Two small brass air valves in a back-support suit have to be fixed to cloth that a needle can reach but a screw can't. Each valve is a 12 mm round body lying on the cloth, its axis 6 mm above it, with a waist 7 mm in diameter and 8.4 mm long between two flanges; one of them is the filling inlet, where pulling out the pump's plug can drag along the axis with 35 N. The other sits under a panel only 15 mm above its cloth, and both see sweat and constant flexing; 4,000 fixings are needed a year.

A strip of webbing, 8 mm wide and 1 mm thick, goes over the waist and is sewn down on both sides. It has 0.4 mm of play between the flanges, which stand 2.5 mm proud of the waist, so a pull on the plug bears on the strap's edge and not on friction.

The strip is cut and sealed by laser, so that such a narrow piece doesn't fray, and folded hot into an arch. The arch has an inner radius of 3.5 mm to match the waist, and its legs drop straight to the cloth. The feet reach 12 mm from the middle on each side, which leaves room for stitches clear of the body. The top of the arch is 10.5 mm above the cloth, 1.5 below the flanges, so the strap adds nothing to the height under the panel.

CAD program (build123d, mm):

```python
"""Inlet strap."""

import math
from build123d import *

WEBBING = 1
INLET_D = 12
INLET_WAIST_D = 7
INLET_STRAP_WIDTH = 8
INLET_STRAP_SPAN = (INLET_WAIST_D + WEBBING) / 2
INLET_STRAP_RISE = INLET_D / 2 + INLET_STRAP_SPAN
INLET_STRAP_FOLDS = [(-12, 0.5), (-INLET_STRAP_SPAN, 0.5, 1.5), (-INLET_STRAP_SPAN, INLET_STRAP_RISE, INLET_STRAP_SPAN),
                     (INLET_STRAP_SPAN, INLET_STRAP_RISE, INLET_STRAP_SPAN), (INLET_STRAP_SPAN, 0.5, 1.5), (12, 0.5)]


def corner(before, here, after):
    """A corner's place, the ways into and out of it, its turn to the left in radians, and its radius."""
    place = Vector(*here[:2])
    way_in, way_out = (place - Vector(*before[:2])).normalized(), (Vector(*after[:2]) - place).normalized()
    return place, way_in, way_out, math.atan2(way_in.cross(way_out).Z, way_in.dot(way_out)), here[2] if len(here) > 2 else 0


def all_round(corners):
    return [corner(corners[k - 1], here, corners[(k + 1) % len(corners)]) for k, here in enumerate(corners)]


def outline(corners):
    """The face inside a list of corners, each rounded by its radius."""
    arcs = []
    for place, way_in, way_out, turn, radius in all_round(corners):
        reach = radius * math.tan(abs(turn) / 2)
        arcs.append((place - way_in * reach, place + way_out * reach, way_in))
    with BuildSketch() as sketch:
        with BuildLine():
            for k, (start, end, way_in) in enumerate(arcs):
                if (start - arcs[k - 1][1]).length > 1e-6:
                    Line(arcs[k - 1][1], start)
                if (end - start).length > 1e-6:
                    TangentArc(start, end, tangent=way_in)
        make_face()
    return sketch.sketch


def stepped_left(place, way_in, way_out, turn, radius, by):
    spot = place + Vector(0, 0, 1).cross(way_in + way_out).normalized() * (by / math.cos(turn / 2))
    return spot.X, spot.Y, max(radius - by * math.copysign(1, turn), 0) if radius else 0


def plies(folds, thickness):
    """The section of a strip, from its middle line."""
    def beyond(end, inner):
        return 2 * end[0] - inner[0], 2 * end[1] - inner[1]
    line = [beyond(folds[0], folds[1]), *folds, beyond(folds[-1], folds[-2])]
    turns = [corner(*line[k:k + 3]) for k in range(len(folds))]
    return [stepped_left(*c, -thickness / 2) for c in turns] + [stepped_left(*c, thickness / 2) for c in reversed(turns)]


folds = INLET_STRAP_FOLDS
width = INLET_STRAP_WIDTH
thickness = WEBBING

with BuildPart() as strip:
    extrude(Plane.XZ * outline(plies(folds, thickness)), width / 2, both=True)

result = strip.part
```
